A sprocket's hub must stay tight on its shaft while a tracked robot turns in salt mud, which pushes it sideways with up to 2 kN. The hub's end face is 45 mm across with a 28 mm bore, the shaft stops 1 mm below that face and has an M10 thread on its axis, and this piece must pass the screw's clamping force to the hub. Forty are needed a year.

The screw's 16 mm head would drop into the 28 mm bore, so a thick washer has to bridge it. I turn it from 316 stainless bar: 38 mm across, 6 mm thick, with an 11 mm hole. It overlaps the hub by 5 mm all round and stays inside its 45 mm edge. The outer rim is chamfered by 1 mm.

Its thickness limits the clamping force. At 8 kN, four times the side thrust, the moment across a diameter is 8,000 × (16.75 − 6.75) / π = 25.5 N m. The section modulus there is 27 × 6² / 6 = 162 mm³, which gives 157 MPa. Fully tightening an M10 screw would dish the cap. The screw is therefore set to about 16 N m and secured with thread lock.

The part in build123d (millimetres):

```python
"""Shaft end cap."""

import math
from functools import cache
from build123d import *

CLEAR = {3: 3.4, 4: 4.5, 5: 5.5, 6: 6.6, 8: 9, 10: 11, 12: 13.5, 16: 16.5, 25: 25.5}


def outline(points, plane=Plane.XY):
    """A closed sketch through (u, v) or (u, v, radius); a negative radius is a chamfer."""
    ends = []
    for before, here, after in zip(points[-1:] + points[:-1], points, points[1:] + points[:1]):
        p, size = Vector(here[:2]), here[2] if len(here) > 2 else 0
        a, b = (Vector(before[:2]) - p).normalized(), (Vector(after[:2]) - p).normalized()
        half = math.radians(a.get_angle(b)) / 2
        run = size / math.tan(half) if size > 0 else -size
        ends.append((p + a * run, p + (a + b).normalized() * (size / math.sin(half) - size) if size > 0 else None, p + b * run))
    edges = []
    for (start, middle, end), following in zip(ends, ends[1:] + ends[:1]):
        if middle is not None:
            edges.append(Edge.make_three_point_arc(start, middle, end))
        elif (end - start).length > 1e-6:
            edges.append(Edge.make_line(start, end))
        if (following[0] - end).length > 1e-6:
            edges.append(Edge.make_line(end, following[0]))
    return plane * Face(Wire(edges))


def spin(points, mode=Mode.ADD):
    """Revolves the section (r, z) about z."""
    revolve(outline(points, Plane.XZ), Axis.Z, mode=mode)


END_CAP_T = 6


@cache
def make_end_cap():
    with BuildPart() as p:
        spin([(CLEAR[10] / 2, 0), (19, 0), (19, END_CAP_T, -1), (CLEAR[10] / 2, END_CAP_T)])
    return p.part


result = make_end_cap()
```
